- Job: the belly of a small quadcopter. It clamps four arms from below and carries the camera mount at the nose.
- Datum: frame centre, x to the side, y forward.
- Arms lie on its inner face at 38.5° to x, each held by an M3 screw at (±25.5, ±20.3).
- M2 flight-board screws pass through on a 20 or a 25.5 mm square, one pattern at a time.
- Two camera supports, centred on x ±12.8, take M2 screws at y 37 and 45.5.
- The camera is 20 mm wide and pivots at y 51, 15 mm above the inner face. Its lower rear corner swings on a 15.4 mm radius.
- A flexible guard slides on from the front and must catch on the plate.
- Another plate carries everything behind the arms.
- The aircraft lands on the outer face, often on wet grass. Every gram counts.
- 2,000 a year.

Landing on this face means no screw head may stand out, so every hole is countersunk: 6.2 mm wide for M3 and 4.2 mm for M2. The M3 seat is 1.55 mm deep, which a 2 mm sheet just holds. I route the plate from 2 mm phenolic laminate, light and cut without tooling.

The camera's corner swings lower than the inner face, so the nose cannot be a plain deck. It ends in two prongs, 20.6 mm apart, with the cross bar's front edge held back at y 45.9. The camera has 0.3 mm on each side.

Behind each prong a notch leaves a square shoulder at y 43.2, and the guard catches there. At the rear the plate stops at y -18.8 between the arms, as nothing behind needs it. Windows take out what the screws and arm roots don't use.

The part in CadQuery (millimetres):

```python
"""Bottom plate, drawn upside down: the inner face is at z = 0, the outer face on top, and up in flight is -z."""

import math
import cadquery as cq

MOTOR_SPAN, MOTOR_BASE = 168, 133.7
ARM_ANGLE = math.degrees(math.atan2(MOTOR_BASE, MOTOR_SPAN))
PLATE_T = 2
EDGE_BREAK = 0.3
ARM_SCREW_REACH = 32.6
BOARD_PATTERNS = (20, 25.5)  # flight board and video transmitter: the 20 x 20 and 25.5 x 25.5 M2 standards
CHEEK_X = 12.8  # middle of each camera plate
FOOT_SCREW_YS = (37, 45.5)  # the front pair lies under the nose guard
M2_HOLE = 2.2  # ISO 273, fine
M3_HOLE = 3.1  # close, as it lines the arms up
M2_SINK, M3_SINK = 4.2, 6.2  # 90 degrees, for DIN 7991 heads
WINDOW_R = 0.8  # the least inside radius, a little over the router bit's
CAMERA_W, CAMERA_PLAY = 20, 0.3
CAMERA_WAY = CAMERA_W / 2 + CAMERA_PLAY
BODY_HALF = 20.1
LOBE_REACH = 37.3
DECK_EDGE = 18.8  # the short end of the bottom and the middle plate
SHOULDER_Y = 24.8
NOSE_HALF = 15.8
CENTRE_WINDOW, CENTRE_WINDOW_R = 12, 2.8
TIE_SLOT_Y, TIE_SLOT_L, TIE_SLOT_W = 9.9, 12, 2.3
SIDE_WINDOW_X, LONG_SLOT_Y = 10.4, 13.5  # their inner edges
NOTCH_X = 14.1
CATCH_Y, PRONG_HALF, PRONG_END, NOSE_BAR = 43.2, 16.4, 51, 45.9  # two prongs with square shoulders; the camera swings between them
NOSE_EDGE = [(PRONG_HALF, CATCH_Y, 0.4), (PRONG_HALF, 47.5, 2), (14.3, PRONG_END, 1.5), (CAMERA_WAY, PRONG_END, 1.5), (CAMERA_WAY, NOSE_BAR, WINDOW_R)]


def turned(x, y, angle):
    """The point (x, y) turned about the origin."""
    c, s = math.cos(math.radians(angle)), math.sin(math.radians(angle))
    return x * c - y * s, x * s + y * c


def on_arm(along, across, radius):
    """A corner given along and across the front arm on the +x side."""
    return *turned(along, across, ARM_ANGLE), radius


def flip_x(corners):
    return [(-x, y, r) for x, y, r in reversed(corners) if x]


def flip_y(corners):
    return [(x, -y, r) for x, y, r in reversed(corners) if y]


def square(pitch):
    """The four holes of a square pattern."""
    return [(sx * pitch / 2, sy * pitch / 2) for sx, sy in QUADRANTS]


def rounded(corners):
    """A flat sketch inside corners (x, y, radius)."""
    points = [(x, y) for x, y, _ in corners]
    sketch = cq.Sketch().polygon([*points, points[0]])
    for x, y, radius in corners:
        sketch = sketch.vertices(cq.selectors.NearestToPointSelector((x, y, 0))).fillet(radius).reset()
    return sketch


def symmetric(half):
    """The sketch of a half outline and its mirror image."""
    return rounded(half + flip_x(half))


def pairs(*windows):
    """Each window on both sides of the centre line."""
    return [rounded(side) for window in windows for side in (window, flip_x(window))]


QUADRANTS = ((1, 1), (-1, 1), (-1, -1), (1, -1))
ARM_SCREW_X, ARM_SCREW_Y = turned(ARM_SCREW_REACH, 0, ARM_ANGLE)
ARM_SCREWS = [(sx * ARM_SCREW_X, sy * ARM_SCREW_Y) for sx, sy in QUADRANTS]
BOARD_HOLES = [hole for pitch in BOARD_PATTERNS for hole in square(pitch)]
FOOT_SCREWS = [(side * CHEEK_X, y) for side in (1, -1) for y in FOOT_SCREW_YS]
LOBE = [(BODY_HALF, 11.7, 4), on_arm(29.3, -3.3, 3), on_arm(32.3, -4.9, 4), on_arm(LOBE_REACH, -2.4, 1.2)]
SHOULDER = (27.9, SHOULDER_Y, 1.2)
SHORT_END = [on_arm(LOBE_REACH, 2.4, 1.2), on_arm(33.2, 4.3, 4), (16.7, DECK_EDGE, 4)]


def centre_windows():
    """The openings that the bottom and the middle plate share."""
    side = [(SIDE_WINDOW_X, 5.5, 1.2), (17.1, 8.2, 2)]
    slot = [(7.9, LONG_SLOT_Y, 1.5), (10.9, 16.4, WINDOW_R)]
    middle = (
        cq.Sketch()
        .rect(CENTRE_WINDOW, CENTRE_WINDOW)
        .vertices()
        .fillet(CENTRE_WINDOW_R)
        .reset()
        .push([(0, TIE_SLOT_Y), (0, -TIE_SLOT_Y)])
        .slot(TIE_SLOT_L - TIE_SLOT_W, TIE_SLOT_W)
        .reset()
    )
    return [middle, *pairs(side + flip_y(side)), symmetric(slot), symmetric(flip_y(slot))]


def bottom_outline():
    notch = [(NOSE_HALF, 39, 1.5), (NOTCH_X, 40.7, 1), (NOTCH_X, CATCH_Y, WINDOW_R)]
    return symmetric([*flip_y(LOBE + SHORT_END), *LOBE, SHOULDER, (NOSE_HALF, SHOULDER_Y, 7.5), *notch, *NOSE_EDGE])


def bottom_windows():
    rear = [(1.6, DECK_EDGE, 1), (14, DECK_EDGE, 1), (16, 20.4, WINDOW_R), (11, 26.3, WINDOW_R), (1.6, 22.1, 1)]
    front = [(2.1, 25.5, 1), (10.1, 28.8, 1), (10.1, 32.6, 1.5), (8, 34.9, 1.5), (8, 40.4, 1), (2.1, 34.4, 1)]
    return [*centre_windows(), *pairs(rear, front), symmetric([(0, 36.9, 1.2), (6.7, 43.8, WINDOW_R)])]


def routed_plate(outline, windows, sunk_m3, sunk_m2):
    """A body plate with its chamfered, countersunk face on top."""
    openings = cq.Workplane("XY").placeSketch(*windows).extrude(PLATE_T)
    return (
        cq.Workplane("XY")
        .placeSketch(outline)
        .extrude(PLATE_T)
        .faces(">Z")
        .edges()
        .chamfer(EDGE_BREAK)
        .cut(openings)
        .faces(">Z")
        .workplane(origin=(0, 0, PLATE_T))
        .pushPoints(sunk_m3)
        .cskHole(M3_HOLE, M3_SINK, 90)
        .pushPoints(sunk_m2)
        .cskHole(M2_HOLE, M2_SINK, 90)
    )


BOTTOM_HOLES = dict(sunk_m3=ARM_SCREWS, sunk_m2=BOARD_HOLES + FOOT_SCREWS)

result = routed_plate(bottom_outline(), bottom_windows(), **BOTTOM_HOLES)
```
